We need 30,000 compound gears a year for the last stage but one of a small servo, each free on a hardened 1.2 mm pin, greased, at about 600 rpm. From the face it rests on, a driving pinion (10 teeth, module 0.25, 25°, shifted out 0.3 module, tip circle 3.1 mm) reaches from -0.2 to 1.7 mm at 5.5 mm to one side; opposite, at 6.125 mm, the output wheel (25 teeth, module 0.35, 25°, shifted in 0.4 module, tip circle 9.14 mm) lies from 1.8 to 4.5 mm, with its 3.1 mm shaft running on below it. A bush face closes the space at 4.65 mm. At stall the output wheel takes 0.39 N m, and the shop can't grind bores under 3 mm after hardening.

Stall puts 0.39 / 0.004375 = 89 N on the pinion's teeth, and I estimate 1,500 MPa on their flanks. That needs hardened steel, here 42CrMo4.

The centre distances call for 34 teeth on the wheel and 10 on the pinion. The wheel has to pass under the output wheel and beside its shaft. With a tip radius of 4.4 mm it clears the shaft by about 0.18 mm, and at 1.6 mm thick it stays 0.2 mm below the output wheel.

The pinion fills the rest of the height, up to 4.5 mm, so it covers the output wheel's full face and leaves 0.15 mm of end play. Its teeth are shifted outward by 0.4 module, which thickens their roots. Under them 0.87 mm of wall remains over the bore.

A hob couldn't cut the pinion without hitting the wheel, so both are metal injection moulded as one. The 1.23 mm bore is sized before hardening, with 0.03 mm of play to take up distortion.

CAD program (build123d, mm):

```python
"""Third gear."""

import math
from bisect import bisect
from collections import namedtuple
from build123d import *

LEAD_IN = 0.2
Mesh = namedtuple("Mesh", "module teeth shift addenda pressure_angle backlash heading")
THIRD_MESH = Mesh(0.25, (10, 34), 0.3, (0.9, 0.9), 25, 0.03, 0)
OUTPUT_MESH = Mesh(0.35, (10, 25), 0.4, (0.9, 0.95), 25, 0.025, 0)
PINION, WHEEL = 0, 1
TIP_CLEARANCE = 0.07


def centre_distance(mesh):
    return mesh.module * sum(mesh.teeth) / 2


def tip_radius(mesh, member):
    return mesh.module * (mesh.teeth[member] / 2 + mesh.addenda[member] + (mesh.shift, -mesh.shift)[member])


THIRD_FACE = 1.6
THIRD_H = 4.5
FIRST_HUB_D = 2.8
PIN_PLAY = 0.03
BORE_LEAD = 0.15
MIDDLE_PIN_D = 1.2
UP = (Align.CENTER, Align.CENTER, Align.MIN)


def level(z):
    return Plane.XY.offset(z)


def polar(radius, degrees):
    return radius * math.cos(math.radians(degrees)), radius * math.sin(math.radians(degrees))


def gear_outline(mesh, member):
    """Involute spur teeth with fully rounded roots. A tooth of the pinion faces a gap of the wheel."""
    teeth, shift, alpha = mesh.teeth[member], (mesh.shift, -mesh.shift)[member], math.radians(mesh.pressure_angle)
    pitch_r, step = mesh.module * teeth / 2, 360 / teeth
    base_r, tip_r = pitch_r * math.cos(alpha), tip_radius(mesh, member)
    root_r = centre_distance(mesh) - tip_radius(mesh, 1 - member) - TIP_CLEARANCE
    thickness = mesh.module * (math.pi / 2 + 2 * shift * math.tan(alpha)) - (0, mesh.backlash)[member]

    def lean(radius):
        return math.acos(min(base_r / radius, 1))

    def half(radius):
        return math.degrees(thickness / (2 * pitch_r) + math.tan(alpha) - alpha - math.tan(lean(radius)) + lean(radius))

    def bottom(radius):
        """How deep an arc reaches that leaves both flanks of a gap smoothly at this radius."""
        gap = math.radians(step / 2 - half(radius))
        return radius * (math.cos(lean(radius)) - math.sin(gap)) / math.cos(lean(radius) + gap)

    radii = [root_r + (tip_r - root_r) * k / 100 for k in range(100)]
    foot_r = radii[bisect([bottom(r) for r in radii], root_r)]
    start_r = max(foot_r, base_r)
    flank = [start_r + (tip_r - start_r) * (k / 5) ** 1.5 for k in range(6)]
    with BuildSketch(mode=Mode.PRIVATE) as outline:
        with BuildLine():
            for middle in (mesh.heading + (0, 180 + step / 2)[member] + k * step for k in range(teeth)):
                for side in (-1, 1):
                    Spline(*[polar(r, middle + side * half(r)) for r in flank])
                    if foot_r < base_r:
                        Line(*[polar(r, middle + side * half(base_r)) for r in (foot_r, base_r)])
                ThreePointArc(*[polar(tip_r, middle + side * half(tip_r)) for side in (-1, 0, 1)])
                ThreePointArc(polar(foot_r, middle + half(foot_r)), polar(root_r, middle + step / 2), polar(foot_r, middle + step - half(foot_r)))
        make_face()
    return outline.sketch


def cut_lead_in(diameter, size=LEAD_IN):
    """Chamfers the mouth of a seat that reaches up from the current location."""
    Cone(diameter / 2 + size, diameter / 2 - size, 2 * size, align=UP, mode=Mode.SUBTRACT)


def cut_bore(diameter, height):
    Cylinder(diameter / 2, height, align=UP, mode=Mode.SUBTRACT)
    cut_lead_in(diameter, BORE_LEAD)


driven_mesh = THIRD_MESH
face = THIRD_FACE
driving_mesh = OUTPUT_MESH
height = THIRD_H
pin_d = MIDDLE_PIN_D
hub_h = 0

with BuildPart() as gear:
    with BuildSketch():
        add(gear_outline(driven_mesh, WHEEL))
    extrude(amount=face)
    if hub_h:
        Cylinder(FIRST_HUB_D / 2, face + hub_h, align=UP)
    with BuildSketch(level(face + hub_h)):
        add(gear_outline(driving_mesh, PINION))
    extrude(amount=height - face - hub_h)
    cut_bore(pin_d + PIN_PLAY, height)

result = gear.part
```
